This is the moving rear part of a small UAV's fin; it swings ±25° and sees up to 0.2 N m about its hinge at 25 m/s. Heights count from the fuselage's axis and depths from the hinge axis: the fin offers three lugs, 5 mm wide with 2 mm bushes, at heights 35, 150 and 250, and a hollow of 5 mm radius round the hinge; a 1.5 mm thick horn, its foot 5 to 15 mm aft, goes in from one face at height 56; a separate cap closes the tip at 282. The elevator needs the room below height 16 as far as 25 mm aft, rising to 39 at 60 aft, where the fin's outline ends. It should be as light as possible, since it sits at the far end of the tail, and its 2 mm grooved pins, 16 mm long, must be replaceable; 60 a year.

Low weight at the tail calls for a hollow flap, and sintered PA12 allows 0.8 mm walls with the hinge ears built in. The nose has a 4.4 mm radius, 0.6 mm clear of the fin's hollow. From there the sides run straight to a 1 mm trailing edge.

Each lug has a 5.8 mm gap. The pin crosses it and sits 8 mm deep in the ear above and 2.2 mm in the one below. Troughs beyond both ears open on the face away from the horn: a pin is laid in the upper one, pushed home, and driven out from the lower.

The horn's slot, 1.7 mm wide, lies in a solid web 5 mm thick that gives the glue depth. The foot is cut off at a slant for the elevator. Powder leaves through the open tip, and a 4.5 mm hole at the foot lets it be blown out and later drains the flap.

CAD program (build123d, mm):

```python
"""Rudder. X runs down the hinge axis from the height of the fuselage's axis, so heights are negative x; Y is aft, and Z toward the horn's face."""

from build123d import *

GLUE = 0.1  # bond line
WALL = 1.2
THIN = 0.8  # walls of tail and control surfaces
FAR = 200  # a cut that runs right through
HORN_T = 1.5
HORN_FOOT = (5, 15)
HINGE_PIN_D = 2
HINGE_PIN = (-10.9, 5.1)
KNUCKLE = 5
HINGE_PIN_LENGTH = HINGE_PIN[1] - HINGE_PIN[0]
HINGE_TROUGHS = [(HINGE_PIN[0] - HINGE_PIN_LENGTH - 0.5, HINGE_PIN[0]), (HINGE_PIN[1], 15)]  # the pin is laid in one, and driven out from the other
TAIL_R = 4.4
RUDDER_CHORD = 60
FIN_FOOT, FIN_TOP = 14, 283
CAP_T = 1
RUDDER_HINGES, RUDDER_HORN = (-250, -150, -35), -56
RUDDER_HEEL = [(-17, -10), (-17, 25), (-41, 61)]


def both(half, middle=0):
    return middle - half, middle + half


def grown(span, by):
    return span[0] - by, span[1] + by


def slab(xs=both(5 * FAR), ys=both(10 * FAR), zs=both(FAR), r=0):
    """A block between limits, its upright corners rounded by r."""
    low, high = zip(*map(sorted, (xs, ys, zs)))
    block = Solid.make_box(*(b - a for a, b in zip(low, high)), Plane(low))
    return block.fillet(r, block.edges().filter_by(Axis.Z)) if r else block


def rod(d, x, y, z):
    """A cylinder along the one coordinate that is given as (from, to)."""
    a, b = (Vector(*(v[k] if isinstance(v, tuple) else v for v in (x, y, z))) for k in (0, 1))
    return Solid.make_cylinder(d / 2, (b - a).length, Plane(a, z_dir=b - a))


def cut(*solids):
    for solid in solids:
        add(solid, mode=Mode.SUBTRACT)


def flap_section(x, radius, chord, droop=0, inset=0):
    """The round-nosed section of a flap, or of the room that lies inset under its skin."""
    r, end = radius - inset, 1 - inset / (radius - 0.5)
    top, nose, bottom, *edge = ((x, y, z) for y, z in ((0, r), (-r, 0), (0, -r), (chord * end, droop * end - 0.5), (chord * end, droop * end + 0.5)))
    return Face(Wire([Edge.make_three_point_arc(top, nose, bottom), *Wire.make_polygon([bottom, *edge, top], close=False).edges()]))


def control_surface(span, hollow, radius, chord, droop, hinges, horn, horn_side, solid=()):
    """A hollow flap about its hinge line X, with knuckle gaps, ears and troughs for the hinge pins, and a slot for the horn."""
    with BuildPart() as room:
        extrude(flap_section(hollow[0], radius, chord, droop, THIN), hollow[1] - hollow[0], dir=(1, 0, 0))
        for x in hinges:
            with Locations((x, 0, 0)):
                cut(slab(both(4), (-FAR, 4.6)), slab(grown((HINGE_TROUGHS[0][0], HINGE_TROUGHS[1][1]), THIN), (-FAR, 2), (-FAR, 2)))
        cut(slab(both(2.5, horn), (-FAR, HORN_FOOT[1] + 2)), *solid)
    with BuildPart() as flap:
        extrude(flap_section(span[0], radius, chord, droop), span[1] - span[0], dir=(1, 0, 0))
        cut(room.part, slab(both(HORN_T / 2 + GLUE, horn), grown(HORN_FOOT, GLUE), (-horn_side * 1.5, horn_side * FAR)))
        with Locations(*((x, 0, 0) for x in hinges)):
            cut(slab(both(KNUCKLE / 2 + 0.4), (-FAR, 3.6)), rod(HINGE_PIN_D, HINGE_PIN, 0, 0), *(slab(xs, both(1.2), (-FAR, 1.2)) for xs in HINGE_TROUGHS))
    return flap.part


heel = Solid.extrude(Face(Wire.make_polygon([(x, y, -10) for x, y in [*RUDDER_HEEL, (0, RUDDER_HEEL[-1][1]), (0, RUDDER_HEEL[0][1])]])), (0, 0, 20))
with BuildPart() as rudder:
    add(control_surface((CAP_T - FIN_TOP, -FIN_FOOT), (-FIN_TOP, -FIN_FOOT), TAIL_R, RUDDER_CHORD, 0, RUDDER_HINGES, RUDDER_HORN, 1, [Pos(-WALL, 0, 0) * heel]))
    cut(heel, rod(4.5, (0, -22), 9, 0))  # room for the elevator; the hole drains it and lets the powder be blown out

result = rudder.part
```
